The fixed shaft of a robot's hub motor: the wheel turns round it, and the motor's cable comes in through it.

Datum: the wheel's centre plane; z along the axis, negative toward the robot.
- z = -89 to -57: aluminium carrier, 17 mm bore, with a 5 × 5 × 25 mm key. An M16 × 1.5 nut and a 3.4 mm washer lie beyond.
- -57 to -41: collar and seal ring slide on, 17 mm bore.
- -41 to -29: main bearing, 17 mm bore.
- -28.5 to -23: floor of the motor cup, 21 mm hole, held by four M5 screws and three 4 mm pins on a 34 mm circle.
- -10 to -5: rotor bearing, 15 mm bore.
- A brake with a 47 mm bore surrounds it from -23 outward.
- Cable: 7.5 mm, with a grommet 11.1 mm across and 8 mm long at the inner end. Its cores leave sideways near z = -24.
- Load: 77 Nm bending at z = -57; 60 Nm torque.
- 120 a year.

Bending at the carrier decides the material. The section there is 17 mm across with an 8.5 mm bore for the cable. With the keyway taken out, 77 Nm gives about 220 MPa, so I use tempered 42CrMo4.

The diameters step up from the thread to a 44 mm flange, so everything inboard slides on from one end. The flange is 7 mm thick and fits inside the brake. The cup centres on a 21 mm pilot in front of it, and the main bearing stops against that pilot's face.

The key's groove is 3 mm deep, and its sides are 2.6 mm high. Over its 20 mm straight length, 60 Nm presses with 7,060 N / 52 mm² = 136 MPa. The cores leave by a side slot 7 mm wide, which takes the place of a fourth pin. The bore ends at z = -21, so the outer end stays closed.

The shaft is turned and drilled. Keyway, slot and flange holes are milled, and both bearing seats are ground.

CAD program (CadQuery, mm):

```python
"""Wheel shaft."""

import math
import cadquery as cq

X = cq.Vector(1, 0, 0)
Z = cq.Vector(0, 0, 1)
SHAFT_D = 17
SHAFT_BORE = 8.5
SHAFT_START = -102
SHAFT_THREAD = 16
SHAFT_SEAT = -85
BORE_END = -21
RELIEF_W = 3
RELIEF_D = 13.7
MOUTH_D = 10.5
MOUTH_L = 8
SHAFT_PILOT = 10.5
SHAFT_FLANGE = 22
FLANGE_TOP = -16
FLANGE_SCREW_R = 17
DOWEL_D = 4
KEY_W = 5
KEY_L = 25
KEY_Z = -71.5
KEY_SUNK = 3
INNER_BEARING = -41
SHOULDER = -29
ROTOR_BEARING = -10
LEAD_SLOT = 7
LEAD_SLOT_L = 7.5
LEAD_SLOT_Z = -24.2
SLOT_FLOOR = -2
CUP_FLOOR = -23
BEARINGS = {"6203": (17, 40, 12, 24.4), "6001": (12, 28, 8, 17.1), "6802": (15, 24, 5, 17.9), "608": (8, 22, 7, 12.5)}  # bore, outside, width, inner ring's outside; this shaft carries the 6203 (main bearing) and the 6802 (rotor bearing)
SHAFT_FIT = {name: sizes[0] / 2 - 0.004 for name, sizes in BEARINGS.items()}  # g5


def polar(radius, degrees):
    return radius * math.cos(math.radians(degrees)), radius * math.sin(math.radians(degrees))


def broken(corners):
    """A lathe profile (r, z) in which each corner with a third number is chamfered by that much."""
    points = []
    for k, corner in enumerate(corners):
        here = cq.Vector(*corner[:2])
        if len(corner) == 2:
            points.append(here)
        else:
            points += [here + (cq.Vector(*corners[(k + step) % len(corners)][:2]) - here).normalized() * corner[2] for step in (-1, 1)]
    return [(round(p.x, 3), round(p.y, 3)) for p in points]


ROTOR_SEAT_END = ROTOR_BEARING + BEARINGS["6802"][2]
SHAFT_END, SHAFT_SLIP = ROTOR_SEAT_END + 0.5, SHAFT_D / 2 - 0.015  # the radius where the carrier and the collar slide on
SHAFT_PROFILE = broken([
    (SHAFT_THREAD / 2, SHAFT_START, 1), (SHAFT_THREAD / 2, SHAFT_SEAT - RELIEF_W), (RELIEF_D / 2, SHAFT_SEAT - RELIEF_W), (RELIEF_D / 2, SHAFT_SEAT),
    (SHAFT_SLIP, SHAFT_SEAT, 0.5), (SHAFT_SLIP, INNER_BEARING - 1), (SHAFT_FIT["6203"], INNER_BEARING), (SHAFT_FIT["6203"], SHOULDER),
    (SHAFT_PILOT - 0.01, SHOULDER, 0.3), (SHAFT_PILOT - 0.01, CUP_FLOOR), (SHAFT_FLANGE, CUP_FLOOR, 0.3), (SHAFT_FLANGE, FLANGE_TOP, 0.5),
    (8.8, FLANGE_TOP), (8.8, ROTOR_BEARING), (SHAFT_FIT["6802"], ROTOR_BEARING), (SHAFT_FIT["6802"], SHAFT_END, 0.5), (0, SHAFT_END),
    (0, BORE_END + 0.18 * SHAFT_BORE), (SHAFT_BORE / 2, BORE_END), (SHAFT_BORE / 2, SHAFT_START + MOUTH_L), (MOUTH_D / 2, SHAFT_START + MOUTH_L), (MOUTH_D / 2, SHAFT_START, 0.5)])
FLANGE_SCREWS, FLANGE_DOWELS = ([polar(FLANGE_SCREW_R, angle) for angle in angles] for angles in ((45, 135, 225, 315), (90, 180, 270)))


def make_wheel_shaft():
    """Stands still, with the motor cup screwed and pinned to its flange. The motor's lead comes in through its bore and leaves by a slot at +x."""
    keyway = (
        cq.Workplane(cq.Plane((SHAFT_D / 2 - KEY_SUNK, 0, KEY_Z), xDir=Z, normal=X))
        .slot2D(KEY_L, KEY_W)
        .extrude(KEY_W)
    )
    lead_slot = (
        cq.Workplane(cq.Plane((SLOT_FLOOR, 0, LEAD_SLOT_Z), xDir=Z, normal=X))
        .slot2D(LEAD_SLOT_L, LEAD_SLOT)
        .extrude(2 * SHAFT_FLANGE)
    )
    return (
        cq.Workplane("XZ")
        .polyline(SHAFT_PROFILE)
        .close()
        .revolve(360, (0, 0, 0), (0, 1, 0))
        .cut(keyway)
        .cut(lead_slot)
        .copyWorkplane(cq.Workplane("XY"))
        .pushPoints(FLANGE_SCREWS)
        .hole(5)
        .pushPoints(FLANGE_DOWELS)
        .hole(DOWEL_D)
    )


result = make_wheel_shaft()
```
